- Carries the thrust of an air cylinder from its piston to the machine: 1,963 N at most, both ends guided.
- Datum: the rod's outer tip, with the rod retracted.
- Machine: M16 x 1.5 over the first 32 mm, then a shoulder. A 17 mm spanner holds the rod.
- The cap's rod seal starts at 42 mm; a bronze bush, 20 H7, lies from 54 to 69 mm. Both suit a 20 mm rod.
- Piston: a 20 mm socket whose floor is at 240.2 mm. An M12 screw comes through it and reaches 14 mm into the rod. An O-ring of 17 x 1.5 mm must seal this joint.
- Slides 150 mm at up to 800 mm/s through dust and grease; -20 to 70 °C.
- Quantity: 20,000 a year.

A hard, smooth surface matters more than strength here. At the O-ring groove over the M12 hole, the thinnest section, full thrust alone gives only 1,963 / 130 = 15 MPa. C45 bar is turned at both ends, milled, ground and hard chromed.

It is ground to 19.92 mm and gains 0.02 mm of chrome a side. At 19.96 mm it has 0.04 mm of nominal play in the bush.

Four flats, 16.9 mm across, let a spanner on at every quarter turn. They end 39 mm from the tip, 3 mm before the seal, so their edges never rest under its lips.

The inner end is tapped M12 for 20 mm, which leaves 6 mm beyond the screw. A groove of 17.6 mm, centred 4 mm from that end, squeezes the O-ring's 1.5 mm cord by 20% in the socket. Chamfers lead both ends in.

CAD program (build123d, mm):

```python
"""Piston rod."""

from math import radians, tan
from build123d import *

STROKE = 150
ROD_D = 20
LEAD_IN = 0.5  # chamfer on bores and ends that are put together
EDGE = 0.3  # broken edge
FIT = 0.1  # what comes off a size that a spanner or a mounting plate goes over
CAP_L = 27.5
SPIGOT_H = 7
SPIGOT_Z = CAP_L + SPIGOT_H
RING_GROOVE_W = 2
PISTON_L = 19
SLEEVE_L = 23.5
SOCKET_H = 19.5
BUMPER_T = 2.3
TUBE_L = STROKE + 38
BODY_L = TUBE_L + 2 * CAP_L
ROD_OUT = 57  # tip ahead of the mounting face, retracted
CHROME, ROD_PLAY = 0.02, 0.04  # f8 once it is plated
ROD_GROUND_D = ROD_D - ROD_PLAY - 2 * CHROME
ROD_M = 16
ROD_THREAD_L = 32
ROD_TIP_CHAMFER = 1.2
ROD_RELIEF_D, ROD_RELIEF_L, ROD_SHOULDER_CHAMFER = 13.7, 3, 1
FLATS_AF = 17 - FIT
FLATS_L = 7
FLATS_R = 1.5
ROD_GROOVE_D = 17.6
ROD_GROOVE_AT = 4
BOLT_M = 12
ROD_TAP_H, ROD_DRILL_D, ROD_DRILL_H = 20, 10.2, 25
PISTON_Y = BODY_L - SPIGOT_Z - BUMPER_T - PISTON_L
ROD_L = ROD_OUT + PISTON_Y - SLEEVE_L + SOCKET_H


def point_h(d):
    """Height of a twist drill's point."""
    return d / 2 / tan(radians(118 / 2))


def section(*corners):
    """Half section about Z through corners (diameter, z), or (diameter, z, radius) where one is rounded."""
    with BuildSketch(Plane.XZ) as sketch:
        Polygon(*[(c[0] / 2, c[1]) for c in corners], align=None)
        for d, z, r in (c for c in corners if len(c) == 3):
            fillet(sketch.vertices().sort_by_distance((d / 2, z, 0))[0], r)
    return sketch.sketch


with BuildPart() as rod:
    thread_end = ROD_THREAD_L - ROD_RELIEF_L
    revolve(section((0, 0), (ROD_M - 2 * ROD_TIP_CHAMFER, 0), (ROD_M, ROD_TIP_CHAMFER), (ROD_M, thread_end),
                    (ROD_RELIEF_D, thread_end), (ROD_RELIEF_D, ROD_THREAD_L),
                    (ROD_GROUND_D - 2 * ROD_SHOULDER_CHAMFER, ROD_THREAD_L), (ROD_GROUND_D, ROD_THREAD_L + ROD_SHOULDER_CHAMFER),
                    (ROD_GROUND_D, ROD_L - LEAD_IN), (ROD_GROUND_D - 2 * LEAD_IN, ROD_L), (0, ROD_L)), Axis.Z)
    # Four spanner flats that run out in a radius
    with BuildSketch(Plane.XZ) as flat:
        with Locations((FLATS_AF / 2, ROD_THREAD_L + FLATS_L)):
            Rectangle(ROD_D / 2, 2 * FLATS_L, align=(Align.MIN, Align.MAX))
        fillet(flat.vertices(), FLATS_R)
    cut = extrude(amount=ROD_D / 2, both=True, mode=Mode.PRIVATE)
    with PolarLocations(0, 4):
        add(cut, mode=Mode.SUBTRACT)
    # O-ring groove, and the thread for the piston bolt
    with BuildSketch(Plane.XY.offset(ROD_L - ROD_GROOVE_AT)):
        Circle(ROD_D)
        Circle(ROD_GROOVE_D / 2, mode=Mode.SUBTRACT)
    extrude(amount=RING_GROOVE_W / 2, both=True, mode=Mode.SUBTRACT)
    revolve(section((0, ROD_L), (BOLT_M + 2 * EDGE, ROD_L), (BOLT_M, ROD_L - EDGE), (BOLT_M, ROD_L - ROD_TAP_H),
                    (ROD_DRILL_D, ROD_L - ROD_TAP_H), (ROD_DRILL_D, ROD_L - ROD_DRILL_H),
                    (0, ROD_L - ROD_DRILL_H - point_h(ROD_DRILL_D))), Axis.Z, mode=Mode.SUBTRACT)

result = rod.part
```
